- Middle stage of a three-part telescopic boom on a glass lifter.
- Datum: centre of the outer tube's mouth, boom closed. The outer tube is 92.8 mm square inside and closed 1,050 mm behind. A 6 mm plate will close this tube's tail.
- Inner tube: 60 mm square outside.
- Both gaps take 5 mm sliding pads and shims of about 1 mm.
- The head's side plates meet this tube's mouth 126 mm ahead, on a face leaning 30°, its top further back.
- Stage lock: 12 mm pin, crosswise, 89 mm ahead.
- Pad screws: at the mouth two M5 in each side, two M6 above and below; at the tail two M4 in each face. Two M8 hold an end stop, above, 15 mm ahead.
- Stroke 600 mm. Bending: 3.0 kN·m over the outer tube's front pads.
- 150 a year.

Room decides the section. Between 92.8 and 60 mm, an 80 mm tube with 3.6 mm wall leaves 6.4 mm a side both outside and inside. So one pad thickness and one set of shims serve both joints. Its modulus is about 26 cm³, and 3.0 kN·m gives 115 MPa. S355 leaves a margin for twist and for local pressure under the pads.

It is stock tube, sawn square at the tail and at 30° at the mouth. The tail lies 1,040 mm behind the datum, 10 mm short of the closed end, of which the tail's plate takes 6. I take that whole length because the overlap at full stroke carries the load; every millimetre lost there raises the force on the tail.

The holes are 5.5 mm in the sides and 6.6 mm above and below for the mouth's pads, and 8.4 mm for the end stop. At the tail, M4 threads are cut in the wall itself. The lock pin's hole is 12.2 mm through both sides.

CAD program (CadQuery, mm):

```python
"""Middle tube, boom closed. The origin is on the tube's axis, 950 mm behind the brief's datum; y grows to the rear and z upward."""

from math import cos, radians, sin, tan
import cadquery as cq

BOOM_Z = 152
SLANT = 30
MIDDLE = (80, 3.6)
TUBE_TAIL = 90
PAD_BACK = 37
PAD_W = 60
PAD_SCREW = 18
FLAT_PAD = (2 * PAD_BACK, PAD_W)
SOLE_SCREW = 22
SLIDER_BACK = 32
SLIDER_SCREW = 16
STOP_PLATE, STOP_PLATE_SCREW = (24, 40, 5), 10  # steel end stop of the hand-drawn stage
TILT_PIN = (-1368, 125)  # on the boom
SIDE_HEEL = 245
SIDE_R = 55
SIDES = (-1, 1)
RAKE = tan(radians(SLANT))
TIP_Z = BOOM_Z - TILT_PIN[1]  # the tubes' axis above the tilt pin
MIDDLE_MOUTH = TILT_PIN[0] + SIDE_HEEL + (TIP_Z + SIDE_R) * RAKE
CROSS_PIN_Y = MIDDLE_MOUTH + PAD_BACK

side, wall = MIDDLE


def bar(width, r):
    """Square bar with rounded corners, running forward from the tube's tail."""
    return cq.Workplane("XZ", origin=(0, TUBE_TAIL, 0)).rect(width, width).extrude(1300).edges("|Y").fillet(r)


def cross_holes(d, points):
    """Through both side walls, at (y, z)."""
    return cq.Workplane("YZ").pushPoints(points).circle(d / 2).extrude(side, both=True)


def flat_holes(d, points, up):
    """Through the top (1) or the bottom (-1) wall, at (x, y)."""
    return cq.Workplane("XY").pushPoints(points).circle(d / 2).extrude(up * side)


SIDE_PAD_SCREWS = [(PAD_BACK + s * PAD_SCREW * sin(radians(SLANT)), s * PAD_SCREW * cos(radians(SLANT))) for s in SIDES]  # from the mouth
SLIDER_SCREWS = [TUBE_TAIL - SLIDER_BACK + s * SLIDER_SCREW for s in SIDES]


def flat_seat(up):
    """Middle of the top (1) or bottom (-1) pad, along the boom."""
    return MIDDLE_MOUTH + PAD_BACK + up * side / 2 * RAKE


STOP_SEAT = flat_seat(1) + (FLAT_PAD[0] + STOP_PLATE[0]) / 2 + 2  # behind the top pad

boom = bar(side, 2 * wall).cut(bar(side - 2 * wall, wall))

# slanted mouth
boom = boom.cut(
    cq.Workplane("YZ")
    .polyline([
        (MIDDLE_MOUTH - side * RAKE, -side),
        (MIDDLE_MOUTH + side * RAKE, side),
        (-1300, side),
        (-1300, -side),
    ])
    .close()
    .extrude(side, both=True)
)

# pad screws
boom = boom.cut(cross_holes(5.5, [(MIDDLE_MOUTH + y, z) for y, z in SIDE_PAD_SCREWS]))
for up in SIDES:
    boom = boom.cut(flat_holes(6.6, [(0, flat_seat(up) + s * SOLE_SCREW) for s in SIDES], up))

# end stop screws
boom = boom.cut(flat_holes(8.4, [(s * STOP_PLATE_SCREW, STOP_SEAT) for s in SIDES], 1))

# slider screws, on all four faces
boom = boom.cut(cross_holes(4, [(y, 0) for y in SLIDER_SCREWS]))
for up in SIDES:
    boom = boom.cut(flat_holes(4, [(0, y) for y in SLIDER_SCREWS], up))

# cross pin
boom = boom.cut(cross_holes(12.2, [(CROSS_PIN_Y, 0)]))

result = boom
```
